A robot's head, 1.3 kg, sits on a turning spindle and must lift off for service by loosening a single screw.

- Datum: the upper face of the head's 4 mm aluminium base plate, on the neck axis.
- Spindle: 15 mm outside, 9 mm bore, rising through the plate to 25 mm above the datum. It has a flat at the back, 6.5 mm from the axis.
- Two leads come up through the bore, with plugs of 7 × 3.4 mm that must pass.
- A service hole in the back of the head is 18 mm above the datum, in line with the flat. A long M5 screw reaches in through it.
- A camera bracket, 30 mm wide, begins 24 mm in front of the axis.
- Torque: 1.0 N m both ways, without play.
- The head always returns to the same height and direction.
- 300 a year.

Height, direction and torque all have to come from one dropped-on joint. I turn a flanged sleeve from 6061-T6 bar.

Its bore is 15.03 mm for the first 25 mm, then narrows to 10 mm. The step rests on the spindle's end, so the head's weight and height do not depend on the screw, and the 10 mm hole still lets the plugs through.

The M5 thread enters from the back, 18 mm up, and the screw presses on the flat. Its tip reaches about 2.1 mm to each side, so 1.0 N m needs 1.0 / 0.0021 = 480 N of clamping, which an M5 screw gives easily. A 28 mm outside diameter leaves about 5.5 mm of thread there, below the countersink.

The flange is 46 mm across, which just clears the camera bracket, and 6 mm thick. Three M4 threads, 18.5 mm from the axis, take screws from under the base plate.

The part in FreeCAD (millimetres):

```python
"""Head hub."""

import math
import FreeCAD as App
import Part
from FreeCAD import Vector

HEAD_PLATE_Z = 1321
BEARING_BORE = 15
SPINDLE_Z = 1236
SPINDLE_L = 110
SPINDLE_PLAY = 0.03
HEAD_HUB_FLANGE_D, HEAD_HUB_FLANGE_T, HEAD_HUB_D, HEAD_HUB_L, HEAD_HUB_SCREW_R = 46, 6, 28, 30, 18.5
HEAD_HUB_BORE = 10
LOCK_SCREW_Z = 1339


def ring_of(radius, count, start=0):
    return [(radius * math.cos(math.radians(start + k * 360 / count)), radius * math.sin(math.radians(start + k * 360 / count))) for k in range(count)]


HEAD_HUB_SCREWS = ring_of(HEAD_HUB_SCREW_R, 3, 30)


def turned(outline):
    """A round piece from its half section (radius, z)."""
    points = [Vector(r, 0, z) for r, z in outline]
    face = Part.Face(Part.makePolygon(points + points[:1]))
    return face.revolve(Vector(0, 0, 0), Vector(0, 0, 1), 360)


LEAD = 0.5  # lead-in chamfer of turned pieces


def flanged_outline(flange_d, flange_t, d, length):
    """The outside of a hub with a flange on z = 0, from the flange to the small end."""
    return [(flange_d / 2 - LEAD, 0), (flange_d / 2, LEAD), (flange_d / 2, flange_t - LEAD), (flange_d / 2 - LEAD, flange_t), (d / 2, flange_t), (d / 2, length - LEAD), (d / 2 - LEAD, length)]


HEAD_HUB_SEAT = SPINDLE_Z + SPINDLE_L - HEAD_PLATE_Z

bore = (BEARING_BORE + SPINDLE_PLAY) / 2
hub = turned([(bore, LEAD), (bore + LEAD, 0), *flanged_outline(HEAD_HUB_FLANGE_D, HEAD_HUB_FLANGE_T, HEAD_HUB_D, HEAD_HUB_L),
              (HEAD_HUB_BORE / 2, HEAD_HUB_L), (HEAD_HUB_BORE / 2, HEAD_HUB_SEAT), (bore, HEAD_HUB_SEAT)])
for x, y in HEAD_HUB_SCREWS:
    hub = hub.cut(Part.makeCylinder(2, HEAD_HUB_FLANGE_T, Vector(x, y, 0)))  # M4

# the lock screw's hole and countersink start LEAD outside the hub
lock_start = Vector(0, HEAD_HUB_D / 2 + LEAD, LOCK_SCREW_Z - HEAD_PLATE_Z)
inward = Vector(0, -1, 0)
hub = hub.cut(Part.makeCylinder(2.5, HEAD_HUB_D / 2 + LEAD, lock_start, inward))  # M5
hub = hub.cut(Part.makeCone(2.5 + 3 * LEAD, 2.5, 3 * LEAD, lock_start, inward))

result = hub
Part.show(result)
```
